- One of a pair of uprights that carry the crossbar of a magazine clamp. Four per machine, 800 a year.
- Datum: the fixing axis on top of the 6 mm base plate; "out" means away from the magazine.
- Base plate: an M3 countersunk screw comes up through it on the axis.
- Crossbar: 6 mm thick, its inner face 3 mm out from the axis. An M3 screw enters from outside at height 22 mm. The bar's ends span heights 18 to 30 mm.
- Load: the clamp pushes the bar outward with 100 N at height 29 mm, and upward with about as much, shared by the pair. The tall magazine may also be knocked against the clamp.
- Magazine: its face is 4.5 mm inward of the axis and must slide past freely.
- Sheet cover: between heights 14.5 and 16 mm, with an opening whose edge is 3.8 mm out. Its wall is 17.5 mm out.

The clamp tries to tip this upright away from the magazine, and one M3 screw holds it down. A foot on the outer side gives that screw leverage. It reaches 14 mm from the axis, so tipping puts 50 × 29 / 14 = 104 N on the screw, besides the upward pull. Without the foot the upright would tip over its own edge, 3 mm away, and the pull would be 480 N. A knock on the magazine is taken the same way.

The L shape is laser-cut from 8 mm 6061 plate, then drilled, tapped and anodised. The foot is 6 mm high and stays under the cover.

The upright is 6 mm thick. That leaves 1.5 mm to the magazine and 0.8 mm to the cover's opening. Just above the 2 mm fillet the bending stress is 50 × 21 / 48 = 22 MPa.

It ends at 28 mm, 6 mm above the crossbar's screw. That thread runs through the full 6 mm; the one in the base is 8 mm deep.

The part in FreeCAD (millimetres):

```python
"""Holder stay. Its foot takes a knock on the magazine.

Drawn lying on its side: y is up from the base plate, out is -x, and the fixing axis is at x = 0, z = 4.
"""

import math

import FreeCAD as App
import Part
from FreeCAD import Vector

BRIDGE_SCREW_Z = 22
STAY_W, STAY_T, STAY_H, STAY_FOOT = 8, 6, 28, 17
PITCH = {2: 0.4, 3: 0.5, 4: 0.7, 5: 0.8, 6: 1}


def drill(shape, place, into, d, depth):
    return shape.cut(Part.makeCylinder(d / 2, depth, place, into))


def tap(shape, place, into, d, depth):
    """A blind thread, its core drilled three pitches deeper."""
    shape = drill(shape, place, into, d, depth)
    return drill(shape, place, into, d - PITCH[d], depth + 3 * PITCH[d])


half = STAY_T / 2
r = 2
bend = r * (1 - math.sqrt(0.5))
start = Vector(-half, STAY_T + r, 0)
end = Vector(-half - r, STAY_T, 0)
outline = Part.Wire([
    Part.makePolygon([
        end,
        Vector(half - STAY_FOOT, STAY_T, 0),
        Vector(half - STAY_FOOT, 0, 0),
        Vector(half, 0, 0),
        Vector(half, STAY_H, 0),
        Vector(-half, STAY_H, 0),
        start,
    ]),
    Part.Arc(start, Vector(-half - bend, STAY_T + bend, 0), end).toShape(),
])
stay = Part.Face(outline).extrude(Vector(0, 0, STAY_W))
stay = drill(stay, Vector(-half, BRIDGE_SCREW_Z, STAY_W / 2), Vector(1, 0, 0), 3, STAY_T)
stay = tap(stay, Vector(0, 0, STAY_W / 2), Vector(0, 1, 0), 3, 8)

result = stay
Part.show(result)
```
